Closes the top of a round camera head that stands in the rain. It is taken off to adjust the drives inside. 60 wanted yearly.

Heights from the shoulder it sits on:
- Shoulder 154 mm across. Inside it a rim, 147.9 mm across and 2.2 mm high.
- A gasket, 1 mm thick, lies on the rim and should be squeezed by about a fifth.
- M4 threads in the rim at (±66, ±14) mm.
- Wiring rises to 7 mm within 55 mm of the axis, and to 16 mm within 45 mm.
- Camera pods swing past on both sides, 86 mm from the axis.
- Water must run off. IP55.

The lid is round and seals on a face, so it is turned from 6061, inside and out, with no tool to pay for.

It seats metal to metal on the shoulder. A recess of 148 mm and 3 mm depth fits over the rim, which leaves 0.8 mm for the 1 mm gasket. The squeeze is then set by the turning and not by the fitter's wrist.

Above a 4 mm edge the outside rises in two cones to 31 mm, with only a 50 mm flat on top, so rain runs off. The inside follows it: 118 mm wide up to 12 mm, then narrowing to 84 mm at 25 mm, which clears the wiring and keeps the cone about 4.7 mm thick.

The four screws sit in slots in the cone. Their seats are 3.5 mm above the recess, level and strong enough to draw the lid down. A plain counterbore would be a closed cup here, whose lowest lip is 1.8 mm above the seat, and water would stand round the screw. So each slot is milled from its screw straight out through the cone, 8 mm wide and level with the seat, and the water runs out.

The lid ends 77 mm from the axis, clear of the pods, and is powder coated on the outside only. Seat and recess are masked: a coat of even 0.06 mm on the recess's wall would take up more than the 0.1 mm of play round the rim.

The model, in build123d:

```python
"""Head lid. The shoulder that it sits on is at z = 1132."""

from build123d import *

def four(x, y):
    """Four holes at the corners of a rectangle."""
    return [(x, y), (-x, y), (-x, -y), (x, -y)]


CLEAR = {3: 3.4, 4: 4.5, 5: 5.5, 6: 6.6, 8: 9, 10: 11}
COUNTERBORE = {3: 6.5, 4: 8, 5: 10, 6: 11}
DRUM_R = 77
DRUM_TOP = 1132
RIM_D = 148
LID_DEPTH = 3
LID_SCREWS, LID_SCREW_Z = four(66, 14), 1138.5
LID_SLOTS, LID_SLOT_L = four(78, 14), 24  # the cutter's way from each screw out through the cone: middle, length between centres
LID = [(2 * DRUM_R, DRUM_TOP, 0.5), (2 * DRUM_R, DRUM_TOP + 4), (92, 1160), (50, 1163), (0, 1163)]
LID_BORE = [(RIM_D, DRUM_TOP, 0.5), (RIM_D, DRUM_TOP + LID_DEPTH), (118, DRUM_TOP + LID_DEPTH), (118, 1144), (84, 1157), (0, 1157)]
DOWN = (Align.CENTER, Align.CENTER, Align.MAX)


def chamfered(outline):
    """The corners (radius, z) of a turned outline, with its chamfers. An outline begins and ends on an end face."""
    points = []
    for k, (d, z, *size) in enumerate(outline):
        here = Vector(d / 2, z)
        if not size:
            points.append(here)
            continue
        for j in (k - 1, k + 1):
            way = (Vector(outline[j][0] / 2, outline[j][1]) - here).normalized() if 0 <= j < len(outline) else Vector(-1, 0)
            points.append(here + way * size[0])
    return [(p.X, p.Y) for p in points]


def bore_chamfered(bore):
    """The same for a bore, whose mouths open outward."""
    return [(-r, z) for r, z in chamfered([(-d, *rest) for d, *rest in bore])]


def turned(outside, bore=None, grooves=()):
    """Half the section of a turned piece. Grooves are (root diameter, from z, to z), cut from the outside, or from the bore if a fourth value says so."""
    inner = bore_chamfered(bore) if bore else [(0, outside[0][1]), (0, outside[-1][1])]
    with BuildSketch() as half:
        with BuildLine():
            Polyline(*dict.fromkeys(chamfered(outside) + inner[::-1]), close=True)
        make_face()
        for d, low, high, *inside in grooves:
            with Locations((d / 2, low)):
                Rectangle(3, high - low, align=(Align.MAX if inside else Align.MIN, Align.MIN), mode=Mode.SUBTRACT)
    return Plane.XZ * half.sketch


def level(z):
    return Plane.XY.offset(z)


def spots(on, points):
    """The places of holes on a face."""
    first, last = on if isinstance(on, list) else (Location(on) if isinstance(on, Plane) else on, Location())
    return [first * Pos(*p) * last for p in points]


def hole(on, points, d, depth):
    with Locations(*spots(on, points)):
        Cylinder(d / 2, depth, align=DOWN, mode=Mode.SUBTRACT)


with BuildPart() as lid:
    revolve(turned(LID, LID_BORE), Axis.Z)
    hole(level(LID[-1][1]), LID_SCREWS, CLEAR[4], LID[-1][1] - DRUM_TOP)
    with BuildSketch(level(LID_SCREW_Z)):  # the screws' seats, open to the outside so that no water stands on them
        with Locations(*LID_SLOTS):
            SlotCenterToCenter(LID_SLOT_L, COUNTERBORE[4])
    extrude(amount=LID[-1][1] - LID_SCREW_Z, mode=Mode.SUBTRACT)

result = lid.part
```
